A thin plastic pod holds the touchscreen on a driverless truck's deck. It has no rear wall and can't bear a hard push by itself. This part closes it and holds it to the deck; 300 a year.

From the deck's surface, the centre line and the pod's rear edge:
- The pod is 308 mm wide inside at its rear edge, and each side closes in by 3 degrees toward the front. Its roof is 190 mm up there, with corners rounded to 23.5 mm inside.
- Its sides have holes for M4 screws, 17 mm in front of the rear edge, 45 and 125 mm up. Nuts inside can't be reached.
- The deck has two M5 screws, 19 mm in front of the rear edge and 110 mm either side of centre.
- Users press the screen, 100 mm up, with as much as 100 N.
- It is in sight, and must keep fingers out.

One folded sheet can be wall, foot and side supports at once. It is 4 mm S235, laser-cut, bent, tapped and powder-coated.

The wall is 189 mm high, about 1 mm under the pod's roof, with 22 mm corner radii. A foot flange along the bottom has two 5.5 mm holes for the deck screws. Two side flanges, from 30 to 140 mm up, take the pod's screws in M4 threads, so no nuts are needed. They are bent by 93 degrees, not 90, so they lie flat against the pod's tapering sides; square flanges would pull the thin plastic out of shape.

To keep fingers out, the wall reaches past the flanges' bends. Above and below the side flanges it is 153 mm wide either side of the centre line, about 1 mm short of the pod's sides, and beside the foot it comes down to 1 mm above the deck. A wall that ended at the bends would leave slots of 9.4 mm at the sides and 11 mm above the deck. Relief slits of 3 mm next to the flanges let them bend freely.

A 100 N press 100 mm up puts 10 N m on the foot's bend. Over its 251 mm length that is 10,000 / (251 x 4² / 6) = 15 MPa, and S235 yields at 235. At the height of the press the wall bends back by 100 x 100³ / (3 x 210,000 x 251 x 4³ / 12) = 0.12 mm, so it holds the pod firmly.

The part in build123d (millimetres):

```python
"""Pod back. Its x runs from the centre line to the right as seen from the front, its y rises from the deck
and its z points from the pod's rear edge into the pod."""

import math
from build123d import *

CLEAR = {3: 3.4, 4: 4.5, 5: 5.5, 6: 6.6, 8: 9, 10: 11, 12: 13.5}
DRAFT = 3
POD_DEPTH = 125
POD_HEIGHT = 190
POD_HALF = 150
POD_WALL = 2.5
POD_CORNER = 26
POD_SHEET = 4
POD_FOOT_SCREWS, POD_SIDE_SCREWS, POD_SCREW_X = [(106, -110), (106, 110)], (45, 125), 108
SUB = Mode.SUBTRACT
BOTH = (-1, 1)
X, Y, Z = Vector(1, 0, 0), Vector(0, 1, 0), Vector(0, 0, 1)
ON_BASE = (Align.CENTER, Align.CENTER, Align.MIN)


def outline(*corners, mode=Mode.ADD):
    """A polygon in the sketch at hand; a corner's third number is its radius."""
    points = [c[:2] for c in corners]
    if sum(a[0] * b[1] - a[1] * b[0] for a, b in zip(points, points[1:] + points[:1])) < 0:
        points.reverse()
    with BuildSketch() as shape:
        Polygon(*points, align=None)
        for x, y, r in [c for c in corners if len(c) == 3]:
            fillet(shape.vertices().sort_by_distance((x, y, 0))[0], r)
    add(shape.sketch, mode=mode)


def mirrored(*corners, axis=0):
    """Half an outline followed by its mirror image, in which coordinate number axis changes sign."""
    return [*corners, *[tuple(-v if k == axis else v for k, v in enumerate(c)) for c in reversed(corners)]]


def rod(d, z0, z1, points=((0, 0),), mode=Mode.ADD, on=Location()):
    """Round bars from z0 to z1 of the frame on, in the part at hand."""
    with Locations(*[on * Pos(x, y, min(z0, z1)) for x, y in points]):
        Cylinder(d / 2, abs(z1 - z0), align=ON_BASE, mode=mode)


def bore(d, z0, z1, points=((0, 0),), on=Location()):
    rod(d, z0, z1, points, SUB, on)


def strip(t, *run):
    """The section of a folded sheet that starts along +x and lies between y = 0 and t.

    run: lengths, and bends as (angle, inner radius); a positive angle turns toward +y."""
    at, sides = Location(), ([], [])
    for step in run:
        if isinstance(step, tuple):
            angle, r = step
            centre = t + r if angle > 0 else -r
            spots = [at * Pos(0, centre) * Rot(Z=angle * k / 2) * Pos(0, -centre) for k in range(3)]
        else:
            spots = [at, at * Pos(step, 0)]
        for side, y in zip(sides, (0, t)):
            points = [(spot * Pos(0, y)).position for spot in spots]
            side.append(Edge.make_three_point_arc(*points) if len(points) == 3 else Edge.make_line(*points))
        at = spots[-1]
    ends = [Edge.make_line(end.position, (end * Pos(0, t)).position) for end in (Location(), at)]
    return Face(Wire([*sides[0], *sides[1], *ends]))


def flange(a, b, t, *run):
    """Folds a flange on the edge from a to b of a sheet that lies on z = 0, to the left of that edge."""
    along = Vector(b) - Vector(a)
    out = along.normalized().cross(Z)
    extrude(Plane(a, out, out.cross(Z)) * strip(t, *run), along.length, dir=along.normalized())


def aim(point, axis, x_dir=None):
    """A place whose z runs along axis."""
    return Location(Plane(origin=point, x_dir=x_dir, z_dir=axis))


def facing(x, u=0, z=0):
    """A place on a wall across the truck: its x points to -y, its y is up, its z points forward, to -x."""
    return aim((x, -u, z), -X, -Y)


POD_SCREWS = [Pos(0, s * POD_HALF, z) * Rot(Z=s * DRAFT) * aim((POD_SCREW_X, 0, 0), s * Y, X) for s in BOTH for z in POD_SIDE_SCREWS]

t, draft = POD_SHEET, math.radians(DRAFT)
inside = POD_HALF - POD_WALL + POD_DEPTH * math.tan(draft)
half, top = inside - 2 * t * math.tan(math.pi / 4 + draft / 2), POD_HEIGHT - 1
low, high = POD_SIDE_SCREWS[0] - 15, POD_SIDE_SCREWS[1] + 15
wide, slit = inside - 1, 3  # beside the flanges the wall runs on to keep fingers out, parted from them by relief slits
with BuildPart() as back:
    with BuildSketch():
        outline(*mirrored((half - 20, 2 * t), (half - 20, 2 * t + 3), (half - 20 + slit, 2 * t + 3), (half - 20 + slit, 1), (wide, 1),
                          (wide, low - slit), (half - 1, low - slit), (half - 1, low), (half, low),
                          (half, high), (half - 1, high), (half - 1, high + slit), (wide, high + slit), (wide, top, POD_CORNER - 4)))
    extrude(amount=t)
    flange((20 - half, 2 * t), (half - 20, 2 * t), t, (90, t), 22)
    flange((half, low), (half, high), t, (90 + DRAFT, t), 22)
    flange((-half, high), (-half, low), t, (90 + DRAFT, t), 22)
    own = facing(POD_DEPTH).inverse()
    bore(CLEAR[5], 0, t, POD_FOOT_SCREWS, own)
    with Locations(*[own * at for at in POD_SCREWS]):
        Cylinder(4 / 2, 4 * t, mode=SUB)

result = back.part
```
